- Parts the two chambers of a 50 bore air cylinder, drives the rod and shuts the exhaust about 20 mm before each stop.
- Stroke 50 between two stop faces 82 apart. A 2 mm bumper on each side touches first.
- Datum for each end: its stop face. A cushion seal for a 24 mm shaft has its lip 3 beyond; behind it is a pocket 38.5 deep, narrowing to 25.1 across at 26.
- Rod: 20 across, M10 thread 19 deep in its end; bolt M10x40, head 16x10; O-ring 10x2 seals the joint.
- Bought rings: seal 50x42x3.2, guide ring 50x47x10, two half-ring magnets 46.5x38x5. Bumper bore: 22.6.
- Force 1,963 N at 10 bar; cushion peaks 22 bar.
- 6,000 a year.

The stops leave 82 - 50 - 2 x 2 = 28 for the body. I turn it from 6061-T6 bar, with the rod's socket, rim and grooves in one chucking so that they run true.

A 24 mm boss on each side reaches 26 past the stop. Its last 4 taper to 22 to find the seal, so the full diameter is in the lip for the last 19 mm of travel and the taper adds a little.

The magnets lie in a groove 38 across under the guide ring, which keeps them in and saves length. The seal has its own groove, 42 across.

The rod sits 30 deep in a 20 mm socket, which keeps it square. The web between rod and bolt head is 24, so the M10x40 bolt has 16 of thread in the rod. A recess 1.6 deep squeezes the O-ring by 20%. At the root of each boss a 22.6 groove keeps the bumper; the wall over the rod there is only 1.3.

The model, in build123d:

```python
"""Piston. z runs from the middle of its body towards the rod; at either end of the stroke the stop face lies 16 from there."""

from build123d import *

BORE = 50
ROD = 20
PISTON_D, PISTON_HALF, BOSS_D, CUSHION_L = 49.4, 14, 24, 26
BUMPER_BORE = 22.6
BUMPER_T = 2
SEAL_GROOVE, BAND_GROOVE, MAGNET_GROOVE = (42, 5, 9), (47, -10.2, 0), (38, -7.7, -2.5)
WEB_HALF = 12
BOLT_HOLE = 10.5
BOLT_WELL = 17.5
CENTRE_SEAT_D, CENTRE_SEAT_L = 15, 1.6
BOSS_END = PISTON_HALF + BUMPER_T + CUSHION_L


def stub(d, root, end, bevel=0.5):
    """Profile of a round body, from its chamfered end to its root."""
    return [(d - 2 * bevel, end), (d, end - bevel if end > root else end + bevel), (d, root)]


PISTON_END = [(BOSS_D - 2, BOSS_END), (BOSS_D, BOSS_END - 4), (BOSS_D, PISTON_HALF), *stub(PISTON_D, 0, PISTON_HALF)]


def section(profile):
    """The face inside a closed profile, to revolve about z."""
    with BuildSketch(Plane.XZ) as face:
        with BuildLine():
            Polyline([(d / 2, z) for d, z in profile], close=True)
        make_face()
    return face.sketch


def to_axis(profile):
    """The face between a profile and the axis."""
    return section([(0, profile[0][1]), *profile, (0, profile[-1][1])])


def band(d, start, end, other_d):
    """The section of a groove or plain ring between two diameters."""
    return section([(d, start), (other_d, start), (other_d, end), (d, end)])


with BuildPart() as piston:
    revolve(to_axis(PISTON_END))
    revolve(band(BUMPER_BORE, PISTON_HALF, PISTON_HALF + BUMPER_T, BOSS_D), mode=Mode.SUBTRACT)
    mirror(about=Plane.XY)
    for groove in SEAL_GROOVE, BAND_GROOVE, MAGNET_GROOVE:
        revolve(band(*groove, BORE), mode=Mode.SUBTRACT)
    with Locations((0, 0, BOSS_END)):
        CounterBoreHole(BOLT_HOLE / 2, ROD / 2, BOSS_END - WEB_HALF)
        Hole(CENTRE_SEAT_D / 2, BOSS_END - WEB_HALF + CENTRE_SEAT_L)
    with Locations((0, 0, -BOSS_END)):
        Hole(BOLT_WELL / 2, BOSS_END - WEB_HALF)

result = piston.part
```
